Inside a robot's spring balancer, a rod pulls one end of a coil spring toward the other. This piece passes the spring's force to the rod. Datum: the rod's 40 mm shoulder; distances run back from it.

- The rod goes on behind the shoulder as M20 and ends at 46 mm; a lock nut, 30 mm across flats and 24 high, holds the piece against the shoulder.
- The spring's end lies at 32 mm. The spring is 206 mm outside with 23 mm wire, and must stay centred.
- Force 4.7 to 13.9 kN, 1.5 million strokes.
- It slides in a 210 mm bore without touching.
- The housing's floor comes as near as 50 mm.
- 200 pieces a year.

Everything here is round, so I turn it from C45. The difficulty is length: nut and rod end need room behind the plate, and the floor is only 50 mm from the shoulder. I shape it as a hat. The 20 mm thick crown sits against the shoulder, and the brim drops back to carry the spring at 32 mm. The nut lies inside the hat and ends at 44 mm, just 1 mm behind the brim.

The brim is 11 mm thick and 204 mm across, which leaves 3 mm to the bore all round. A 158 mm step enters the spring's 160 mm inside and centres it.

The cone between brim and crown leads the force inward to the nut. The nut's face, about 28 mm across on a 21 mm hole, presses with 13,900 ÷ 269 = 52 MPa, which C45 bears easily.

CAD program (build123d, mm):

```python
"""Spring plate."""

import math
from build123d import *

ROD_SHOULDER = -250
SPRING_SEAT = -282
SPRING_OUTER = 206
SPRING_WIRE = 23


def outline(*corners, bevel=False):
    """A face through corners (u, v) or (u, v, radius); with bevel, each rounding is its chord."""
    points, runs = [Vector(c[0], c[1]) for c in corners], []
    for k, (corner, p) in enumerate(zip(corners, points)):
        if len(corner) == 2:
            runs.append((p,))
            continue
        a, b = (points[k - 1] - p).normalized(), (points[(k + 1) % len(points)] - p).normalized()
        half, r = math.acos(a.dot(b)) / 2, corner[2]
        runs.append((p + a * (r / math.tan(half)), p + (a + b).normalized() * (r / math.sin(half) - r), p + b * (r / math.tan(half))))
    edges = []
    for before, run in zip(runs[-1:] + runs, runs):
        if (run[0] - before[-1]).length > 1e-6:
            edges.append(Edge.make_line(before[-1], run[0]))
        if len(run) == 3:
            edges.append(Edge.make_line(run[0], run[2]) if bevel else Edge.make_three_point_arc(*run))
    face = Face(Wire(edges))
    return face if face.normal_at().Z > 0 else -face


def spin(plane, profile, mode=Mode.ADD, bevel=False):
    """Revolves corners (radius, height) about a plane's normal, in the part that is being built."""
    section = Plane(plane.origin, x_dir=plane.x_dir, z_dir=-plane.y_dir) * outline(*profile, bevel=bevel)
    return revolve(section, Axis(plane.origin, plane.z_dir), mode=mode)


def machine(cuts):
    """Takes the machined features off the part that is being built."""
    if cuts:
        add([solid for cut in cuts for solid in cut.solids()], mode=Mode.SUBTRACT)


PLATE_HUB, PLATE_SEAT, PLATE_R, PLATE_PILOT = 20, SPRING_SEAT - ROD_SHOULDER, SPRING_OUTER / 2 - 1, SPRING_OUTER / 2 - SPRING_WIRE - 1
SPRING_PLATE = [(10.5, -PLATE_HUB), (46, -PLATE_HUB), (72, PLATE_SEAT - 11), (PLATE_R - 4, PLATE_SEAT - 11), (PLATE_R, PLATE_SEAT - 9), (PLATE_R, PLATE_SEAT),
                (PLATE_PILOT, PLATE_SEAT), (PLATE_PILOT, PLATE_SEAT + 8), (36, 0), (10.5, 0)]  # a hat over the rod's nut
profile = SPRING_PLATE
cuts = ()

with BuildPart() as piece:
    spin(Plane.XY, profile)
    machine(cuts)

result = piece.part
```
